On top of a robot stand two short posts, each with a photoelectric sensor that checks whether a cart is in place. The sensor needs a guard above it, because totes and elbows will hit it from the top and the sides.

The sensor body is 40 mm wide, 25 mm deep and 24 mm high, with two clearance holes for M4, 13.5 mm to each side of its middle. Below it the post has M4 threads, 9 mm deep, in line with those holes. The beam leaves through the rear face. A cart's cross tube comes to rest only 12.5 mm behind that face, and parking may be 10 mm off, so nothing may stand out to the rear. Above and to the sides there is space. No sharp edges, please. Two go on each robot, 400 in a year.

Blows come from above and from the sides, so the cap is a solid block of 6061, 52 mm wide and 24 mm high. It overhangs the sensor by 6 mm at each side and takes the knock first. Its depth is the sensor's own 25 mm: flush at the rear, it leaves the full 12.5 mm to the cart.

The block is milled from bar, with 6 mm radii at its four corners seen from the front, then tumbled and powder coated black.

Two screws clamp cap and sensor onto the post together. Their heads sit in 8 mm counterbores, 10 mm deep, well below the surface. That leaves 14 mm of metal under each head. With the 24 mm sensor the grip is 38 mm, so a stock M4 x 45 screw reaches 7 mm into the 9 mm thread.

The model, in build123d:

```python
"""Post cap. Stands out over the sensor, and guards it.

Drawn lying on its rear face: y points to the cap's top, and z runs from the rear face to the front.
The origin is the middle of the rear face's lower edge.
"""

from build123d import *

UP = (0, 0, 1)
RIGHT = (1, 0, 0)
BACK = (0, 1, 0)
CUT = Mode.SUBTRACT
CLEAR = {3: 3.4, 4: 4.5, 5: 5.5, 6: 6.6, 8: 9}


def pair(x, y=0):
    return [(x, y), (-x, y)]


POST_D = 25
POST_SCREW_X = 13.5
POST_CAP_W = 52
POST_CAP_H = 24
POST_CAP_GRIP = 14


def at(x=0, y=0, z=0, way=UP, turn=0):
    """A place whose z points along way."""
    return Location(Plane((x, y, z), x_dir=BACK if abs(way[0]) > 0.9 else RIGHT, z_dir=way)) * Rot(0, 0, turn)


def pad(w, h, z0, z1, r=0, centres=((0, 0),), mode=Mode.ADD, plane=Plane.XY, turn=0):
    """Extrudes rectangles with corner radius r from z0 to z1."""
    with BuildSketch(plane.offset(z0)) as outline:
        with Locations(*centres):
            if 2 * r >= min(w, h):
                SlotOverall(max(w, h), min(w, h), rotation=turn + 90 * (h > w))
            elif r:
                RectangleRounded(w, h, r, rotation=turn)
            else:
                Rectangle(w, h, rotation=turn)
    extrude(outline.sketch, z1 - z0, dir=plane.z_dir, mode=mode)


def holes(places, d, depth, sink=0):
    """Holes that run down from each place, countersunk to the diameter sink."""
    with Locations(*places):
        Cylinder(d / 2, depth, align=(Align.CENTER, Align.CENTER, Align.MAX), mode=CUT)
        if sink:
            Cone(d / 2, sink / 2, (sink - d) / 2, align=(Align.CENTER, Align.CENTER, Align.MAX), mode=CUT)


screws = [at(x, POST_CAP_H, z, BACK) for x, z in pair(POST_SCREW_X, POST_D / 2)]
with BuildPart() as p:
    pad(POST_CAP_W, POST_CAP_H, 0, POST_D, 6, [(0, POST_CAP_H / 2)])
    holes(screws, CLEAR[4], POST_CAP_H)
    holes(screws, 8, POST_CAP_H - POST_CAP_GRIP)

result = p.part
```
